- Fixes a small toothed pulley on a servo's plain 11 mm shaft and keeps the belt from running off that side.
- The pulley's neck is 13.5 outside and 6 long, slit into four jaws; it starts at the pulley's end face.
- Torque 1.91 N m peak, reversing, at 3,000 rpm.
- The belt's back runs at 18.9 diameter, its edge 1 mm from that end face.
- Nearest fixed part: a post 28 from the shaft's axis.
- It must come off with a hex key.
- 600 a year.

A ring that squeezes the jaws grips a plain shaft without a key or set screw, and a wide enough ring is also the belt's flange. At 30 mm diameter it stands 5.5 above the belt's back and well clear of the post.

It is turned from C45, since a slit ring with a small thread needs strong metal. The bore is 13.5 and the width 8, so it covers the whole neck. One M3 screw crosses the 1.5 mm slit, 10 from the axis, which leaves 1.5 mm of wall beside the bore. The head is sunk in a 6 mm counterbore.

With 2 kN in the screw, and no more than that pressing on each half, friction of 0.12 holds 2 × 2,000 × 0.12 × 5.5 mm = 2.6 N m, above the peak. The slit is cut last, so that boring and tapping are done in a stiff ring.

The part in OpenSCAD (millimetres):

```openscad
// Clamp collar. Closes the small pulley's slit neck on the motor's shaft, and is that pulley's outer flange.

$fn = 96;

SMALL_NECK_D = 13.5;
COLLAR_D = 30;
COLLAR_W = 8;
COLLAR_SLIT_W = 1.5;
COLLAR_SCREW_X = 10;
COLLAR_SEAT = 5;
COLLAR_SEAT_D = 6;
SCREW_D = 3;
SCREW_CLEARANCE_D = 3.4;
MOUTH = 0.3;
eps = 0.01;

module ring(bore, outside, z0, z1, edge = MOUTH) {
    rotate_extrude()
        polygon([
            [bore / 2 + edge, z0], [outside / 2 - edge, z0],
            [outside / 2, z0 + edge], [outside / 2, z1 - edge],
            [outside / 2 - edge, z1], [bore / 2 + edge, z1],
            [bore / 2, z1 - edge], [bore / 2, z0 + edge]
        ]);
}

module collar_screw_head() {
    rotate([-90, 0, 0]) {
        cylinder(d = SCREW_CLEARANCE_D, h = COLLAR_SEAT + eps);
        translate([0, 0, COLLAR_SEAT])
            cylinder(d = COLLAR_SEAT_D, h = COLLAR_D / 2 - COLLAR_SEAT);
    }
}

module collar_screw() {
    rotate([90, 0, 0])
        cylinder(d = SCREW_D, h = COLLAR_D / 2);
}

difference() {
    ring(SMALL_NECK_D, COLLAR_D, 0, COLLAR_W);
    translate([0, -COLLAR_SLIT_W / 2, -eps])
        cube([COLLAR_D, COLLAR_SLIT_W, COLLAR_W + 2 * eps]);
    translate([COLLAR_SCREW_X, 0, COLLAR_W / 2]) {
        collar_screw_head();
        collar_screw();
    }
}
```
